- **Job:** keep the long free edges of a drone's two frame plates apart, and shield the hose fitting behind them. One is needed on each side.
- **Plates:** 60 mm apart and 3.04 mm thick. Each has two slots in line, 12.4 × 2.2 mm, centred 33 mm either side of the wall's middle.
- **Room:** 75 mm each way from the middle before the arm joints and clamps; the hose fitting starts 6 mm inboard, and a landing-gear nut on the lower plate 3.5 mm inboard.
- **Load:** 150 N squeezing the plates together when someone lifts the aircraft by their edge. The arm clamps carry the flight loads.
- **Surroundings:** crop spray and rinsing water.
- **Quantity:** 1,000 a year.

The slots lie in one line and nothing else touches this wall, so it can stay flat: one laser cut and no bends. It is 110 mm long, which carries the web 16 mm past the outer end of each tab and still leaves 20 mm to the room limit at either end.

The height is 60 mm, the gap between the plates, so their faces bear on its long edges. Two tabs above and two below, each 12 mm wide and 2.8 mm high, drop into the slots and stay below the plates' outer faces. Once the plates are screwed together the wall cannot leave, so it needs no screws.

The slots leave 110 − 2 × 12.4 = 85.2 mm of each edge to bear on. In 1.52 mm 5052-H32 sheet, 150 N over 85.2 × 1.52 mm is about 1.2 MPa, far below yield. A web this thin would buckle first, but only at about 6 kN, even with its long edges free to tilt. The blank is tumbled to take off the sharp edges, then anodised against the spray.

CAD program (build123d, mm):

```python
"""Side wall. It runs along Y; its middle lies at X = 0, Y = -151, Z = 0."""

import math
from build123d import *

THIN = 1.52
BAY = 60
SIDE_WALL = [(140.5, -206), (140.5, -96)]
TAB = (12, 2.8)


def folded(middle, thickness):
    """The section of sheet that is bent along this middle line, with an inside radius of one thickness."""
    with BuildSketch(mode=Mode.PRIVATE) as section:
        with BuildLine():
            FilletPolyline(*middle, radius=1.5 * thickness) if len(middle) > 2 else Line(*middle)
        trace(line_width=thickness)
    return section.face()


def tabs(line):
    """Where a wall's tabs stand in the plates: one on a short face, two on a long one, none on a lap."""
    places = []
    for a, b in zip(line, line[1:]):
        a, b = Vector(a), Vector(b)
        for share in (0.2, 0.8) if (b - a).length > 100 else (0.5,) if (b - a).length > 40 else ():
            places.append(Location(a + (b - a) * share, math.degrees(math.atan2((b - a).Y, (b - a).X))))
    return places


def bay_wall(line):
    """A web between the plates, held by its tabs; Z = 0 is its middle."""
    with BuildPart(mode=Mode.PRIVATE) as wall:
        extrude(folded(line, THIN), BAY / 2, both=True)
        with Locations(*tabs(line)):
            Box(TAB[0], THIN, BAY + 2 * TAB[1])
    return wall.part


with BuildPart() as wall:
    add(bay_wall([(0, y) for _, y in SIDE_WALL]))

result = wall.part
```
